One flat carrier under the craft holds six ball latches on its upper face; 100 a year. From its centre, the latches are at x = ±88, y = −173, 0 and 173. Each ball's eye rises through a funnel that needs 21 × 29 mm. Each latch has a 40.4 × 20 mm servo hanging through the carrier, centred 76.5 mm inboard of the ball; at the corners this line may be turned. Ball holders press on the underside, so latch screws must lie flush there.

Above it are four M4 spacers at (±105, ±154) and two cross beams at y = ±80, with M4 bolts at x = ±100 and 3 mm rivets at x = ±62. Antennas with M6 studs hang at (0, ±102), and servo leads must come up at y = 33.5, to a circuit board on two M3 pillars at (±34, 45.5), screwed from below. The payload is 10 kg at up to 1.8 g, in rain.

Everything bolts to one plane, so a flat plate is enough: phenolic laminate, 4 mm thick, routed with all its openings in one job. It is light, needs no coating and insulates the wiring. The thickness also lets M3 and M4 heads sink into the underside, clear of the holders.

The main rectangle is 226 × 330 mm. Round lobes of 36 mm radius carry the latches that overhang it, which is lighter than a larger rectangle. At the corners I turn the latches by 40° toward the middle. Straight, their servos would run past the plate's end at y = 165. The middle two servos share one window.

The load is 10 × 9.81 × 1.8 = 177 N over six latches, about 30 N each. The beams leave only 160 mm between supports for the middle pair. Spare areas are therefore cut out as rounded windows, and a slot passes the servo leads.

The model, in CadQuery:

```python
"""Rack plate."""

import cadquery as cq

CLEAR = {2.5: 2.9, 3: 3.4, 4: 4.5, 6: 6.1}
SINK = {3: 6.8, 4: 9}  # ISO 10642
LEG_Y = 80
RIVET_HOLE = 3.1
CAGE_X = 113
CAGE_Y = 162
POST = 16
POST_X = CAGE_X - POST / 2
POST_Y = CAGE_Y - POST / 2
BEAM_BOLT_X = 100
RACK_T = 4
BEAM_RIVET_X = 62
RACK_WINDOWS = [([(0, -LEG_Y), (0, LEG_Y)], (100, 16)), ([(x, y) for x in (-86, 86) for y in (-48, 48)], (30, 24)), ([(x, y) for x in (-84, 84) for y in (-113, 113)], (36, 26))]
BALL_X = 88
BALL_Y = 173
RELEASE_TURN = 40
FUNNEL_HOLE = (21, 29)
CLEVIS_SCREWS = [(x, y) for x in (-24, 16) for y in (-8, 8)]  # the holder's
CLEVIS_FIXINGS = [(x, 0) for x, _ in CLEVIS_SCREWS[::2]]  # its own, sunk in the rack plate
SERVO_AT = (-76.5, 11)
SERVO = (40.4, 20)
SERVO_AXIS = 10.1
SERVO_HOLES = (49.5, 10)
RELEASE_Y = 52.5
RELEASE_HOLES = [(-34, -7), (34, -7)]
LEAD_SLOT_Y = 33.5
HEADER_PITCH = 9.5
ANTENNAS = [(0, -102), (0, 102)]


def place(x, y, turn=0):
    return cq.Location((x, y, 0), (0, 0, 1), turn)


def on(spots):
    return [place(x, y) for x, y in spots]


def each(frames, places):
    return [frame * p for frame in frames for p in places]


def four(x, y, centre=(0, 0)):
    return [(centre[0] + i * x, centre[1] + j * y) for i, j in ((1, -1), (1, 1), (-1, 1), (-1, -1))]


def grid(pitches, centre=(0, 0)):
    return four(pitches[0] / 2, pitches[1] / 2, centre)


SIDES = [place(0, 0), place(0, 0, 180)]
RELEASES = each(SIDES, [place(BALL_X, k * BALL_Y, k * RELEASE_TURN) for k in (-1, 0, 1)])
SERVO_SEAT = place(*SERVO_AT, 90)
BEAM_RIVETS = four(BEAM_RIVET_X, LEG_Y)
RELEASE_SCREWS = [(x, RELEASE_Y + y) for x, y in RELEASE_HOLES]
SERVO_SCREWS = grid(SERVO_HOLES, (SERVO_AXIS - SERVO[0] / 2, 0))


def copies(tool, places):
    return cq.Workplane("XY").pushPoints(places).eachpoint(lambda loc: tool.val().moved(loc))


def countersinks(places, m=4):
    """Screw holes with the heads sunk in the underside."""
    r, head = CLEAR[m] / 2, SINK[m] / 2
    tool = (
        cq.Workplane("XZ")
        .polyline([(0, 0), (head, 0), (r, head - r), (r, RACK_T), (0, RACK_T)])
        .close()
        .revolve(360, (0, 0), (0, 1))
    )
    return copies(tool, places)


def windows(places, size, r):
    tool = cq.Workplane("XY").box(*size, RACK_T, centered=(True, True, False)).edges("|Z").fillet(r)
    return copies(tool, places)


servos = each(RELEASES, [SERVO_SEAT])
outline_y = CAGE_Y + 3

plate = (
    cq.Workplane("XY")
    .box(2 * CAGE_X, 2 * outline_y, RACK_T, centered=(True, True, False))
    .pushPoints(RELEASES)
    .circle(36)
    .extrude(RACK_T)
)
# the inner corners where the round lobes meet the straight sides
plate = (
    plate.edges("|Z")
    .filter(lambda e: abs(abs(e.Center().x) - CAGE_X) < 0.01 or abs(abs(e.Center().y) - outline_y) < 0.01)
    .fillet(6)
)

plate = (
    plate.cut(windows(each(servos, on([(SERVO_AXIS - SERVO[0] / 2, 0)])), (SERVO[0] + 1.2, SERVO[1] + 1.2), 2.1))
    .cut(windows(on([(0, 0)]), (12, SERVO[0] - 0.6), 2.1))  # the middle pair share a window
    .pushPoints(RELEASES)
    .slot2D(*FUNNEL_HOLE[::-1], 90)
    .cutBlind(RACK_T)
    .cut(windows(on([(0, LEAD_SLOT_Y)]), (6 * HEADER_PITCH, 7), 3))
    .cut(windows(on([(0, -48)]), (122, 26), 8))
)
for spots, size in RACK_WINDOWS:
    plate = plate.cut(windows(on(spots), size, 6))

screws = each(servos, on(SERVO_SCREWS)) + each(RELEASES, on(CLEVIS_SCREWS)) + on(RELEASE_SCREWS)
for places, d in (
    (on(BEAM_RIVETS), RIVET_HOLE),
    (screws, CLEAR[3]),
    (on(four(BEAM_BOLT_X, LEG_Y)), CLEAR[4]),
    (on(ANTENNAS), CLEAR[6]),
):
    plate = plate.pushPoints(places).circle(d / 2).cutBlind(RACK_T)

plate = plate.cut(countersinks(on(four(POST_X, POST_Y))))
plate = plate.cut(countersinks(each(RELEASES, on(CLEVIS_FIXINGS)), 3))

result = plate
```
